Please close the top of a square column so that dirt and fingers stay out, while a moving chain still gets in.

The column is a 60.3 mm tube with a 3 mm wall. Take the centre of its top end as datum. The rear wall has two M4 threads, 8 mm below the end and 14 mm either side of centre.

A chain 8 mm wide and 5.8 mm deep drops down the tube's centre line. It comes off a 27.4 mm sprocket with 2.8 mm wide teeth, whose axle is 15.4 mm above the tube's end and 12.3 mm forward of centre. Two steel cheeks pass over the front part of the tube, 2.8 mm above its end.

The chain is already linked when this part goes on, and it has to come off for service. It carries no load. Indoor use, 400 a year.

With the chain already in place, the cover can't drop over it; it has to slide on from behind. So the chain's opening is a slot that runs out through the front edge. It is 14 mm wide, 3 mm clear of the chain on each side, and ends in a half-round 7 mm behind centre. The sprocket's rim dips slightly into the same slot.

One bend is enough. A 15 mm lip goes down the rear wall and takes two M4 screws through 4.5 mm holes. The sheet is 1.21 mm DC01, lasered, bent and powder coated.

The inside bend radius is 0.8 mm, and the flat lies that far above the tube's end, so that the bend clears the tube's rear edge. The top then stands 2.0 mm above the tube and passes 0.8 mm under the cheeks.

The model, in build123d:

```python
"""Column cap."""

from build123d import *

CLEAR = {4: 4.5, 5: 5.5, 6: 6.6, 8: 9, 10: 11}
TUBE = 60.325
CAP_T, CAP_R, CAP_LIP, CAP_SLOT, CAP_SLOT_END = 1.21, 0.8, 15, 14, 7
CAP_SCREW_X, CAP_SCREW_DOWN = 14, 8


def strip(points, thickness, radius):
    """Section of a bent strip, from its centre line and inside radius."""
    with BuildSketch(mode=Mode.PRIVATE) as section:
        with BuildLine():
            FilletPolyline(*points, radius=radius + thickness / 2)
        trace(line_width=thickness)
    return section.sketch


CAP_LINE = [(-TUBE / 2, CAP_R + CAP_T / 2), (TUBE / 2 + CAP_T / 2, CAP_R + CAP_T / 2), (TUBE / 2 + CAP_T / 2, -CAP_LIP)]

with BuildPart() as cap:
    with BuildSketch(Plane.YZ):
        add(strip(CAP_LINE, CAP_T, CAP_R))
    extrude(amount=TUBE / 2, both=True)
    with BuildSketch(), Locations((0, -TUBE / 2)):
        SlotOverall(TUBE + 2 * CAP_SLOT_END, CAP_SLOT, rotation=90)
    extrude(amount=CAP_R + CAP_T, mode=Mode.SUBTRACT)
    with BuildSketch(Plane.XZ.offset(-TUBE / 2)), Locations((-CAP_SCREW_X, -CAP_SCREW_DOWN), (CAP_SCREW_X, -CAP_SCREW_DOWN)):
        Circle(CLEAR[4] / 2)
    extrude(amount=-CAP_T, mode=Mode.SUBTRACT)

result = cap.part
```
